On top of a round cleaning robot lies a cover that the owner lifts off to reach the dust bin. The brand wants the inside visible through it. Datum: the robot's axis and the top face of the frame below; x points to the tail.

- The frame's raised rim has its flat top at height 2.2, from radius 139 to 146.8. The surrounding skin begins at radius 146.7.
- Three magnets of 6 × 3 mm in the frame, at (−25, ±122) and (122, 0), have their tops at height 0.2. The cover carries three to match.
- A keypad 16 × 44 mm with round ends comes through at (−101, −63).
- A status light shines up at (−101, 0).
- Nothing may stand higher than 20, so that the robot passes under furniture.
- Expect wiping, knocks and the odd drop.
- 200,000 a year.

Visibility and knocks together call for clear polycarbonate, injection moulded between polished faces, with the gate at the rim.

The lid is a disc of 285 mm, which leaves an even gap of about 4 mm to the skin. It is 2.6 mm thick and crowned by 5 mm. The shallow dome is stiffer than a flat plate of the same thickness, and its top stays at height 10.

No hinge or latch shows through the clear face. Three bosses of 9.2 mm hang from the underside, each with a glued-in magnet. The magnets meet first and carry the lid on three points. The rim then lies about 0.1 mm below the lid's edge and catches it when it is pressed. That alone gives the owner no hold: a fingernail goes into the gap round the lid, but not into 0.1 mm under its edge. So the underside of the edge has a recess at the tail, 40 mm long, 3 mm inward and 1.3 mm high. A nail finds 1.4 mm of room there above the rim, and 1.3 mm of lid to pull on. The recess is open below and outward, so the mould needs no slide for it.

The keypad's opening is 0.4 mm larger all round. Over the status light, a groove 4 × 24 mm and 0.8 mm deep marks where to look without piercing the lid.

The model, in CadQuery:

```python
"""Top lid. Here z = 0 is the floor under the robot; the frame's top face, from which the brief measures heights, lies at z = 88."""

import cadquery as cq

DRAFT = 0.7  # degrees, on most moulded walls
GLUE = 0.12
ROBOT_HEIGHT = 98
LIP = 90.4
TOP_LID_R = 142.5
TOP_LID_WALL = 2.6
KEYPAD_AT, KEYPAD = (-101, -63), (16, 44)
STATUS_AT = (-101, 0)
FRAME_Z = 86
LID_MAGNETS, MAGNET = [(-25, -122), (-25, 122), (122, 0)], (6, 3)


def lid_height(r):
    """Of the clear lid's crowned top."""
    return ROBOT_HEIGHT - (ROBOT_HEIGHT - LIP - TOP_LID_WALL) * (r / TOP_LID_R) ** 2


def rounded_block(size, at, z0, z1, r):
    """An upright block from z0 to z1, centred on a point, with rounded corners."""
    return (
        cq.Workplane("XY", origin=(*at, z0))
        .box(*size, z1 - z0, centered=(True, True, False))
        .edges("|Z")
        .fillet(r)
    )


MAGNET_Z = FRAME_Z + 2.2

crown = (
    cq.Workplane("XZ")
    .moveTo(0, lid_height(0))
    .threePointArc((TOP_LID_R / 2, lid_height(TOP_LID_R / 2)), (TOP_LID_R, lid_height(TOP_LID_R)))
    .lineTo(TOP_LID_R, lid_height(TOP_LID_R) - TOP_LID_WALL)
    .threePointArc(
        (TOP_LID_R / 2, lid_height(TOP_LID_R / 2) - TOP_LID_WALL),
        (0, lid_height(0) - TOP_LID_WALL),
    )
    .close()
    .revolve(360, (0, 0), (0, 1))
)

magnet_bosses = (
    cq.Workplane("XY", origin=(0, 0, 92.6))
    .pushPoints(LID_MAGNETS)
    .circle((MAGNET[0] + 3.2) / 2)
    .extrude(MAGNET_Z + 0.1 - 92.6, taper=DRAFT)
)
magnet_pockets = (
    cq.Workplane("XY", origin=(0, 0, MAGNET_Z))
    .pushPoints(LID_MAGNETS)
    .circle((MAGNET[0] + GLUE) / 2)
    .extrude(0.1 + MAGNET[1])
)

keypad = rounded_block((KEYPAD[0] + 0.8, KEYPAD[1] + 0.8), KEYPAD_AT, 85, 100, KEYPAD[0] / 2 + 0.3)

# the main board's status light shows here
status_window = rounded_block((4, 24), STATUS_AT, lid_height(-STATUS_AT[0]) - 0.8, 100, 1.9)

# a fingernail lifts the lid here, at the tail
nail_notch = (
    cq.Workplane("XY", origin=(140, 0, LIP - 1))
    .box(20, 40, 2.3, centered=(True, True, False))
    .cut(cq.Workplane("XY", origin=(0, 0, LIP - 2)).circle(TOP_LID_R - 3).extrude(5))
)

result = (
    crown.union(magnet_bosses)
    .cut(magnet_pockets)
    .cut(keypad)
    .cut(status_window)
    .cut(nail_notch)
)
```
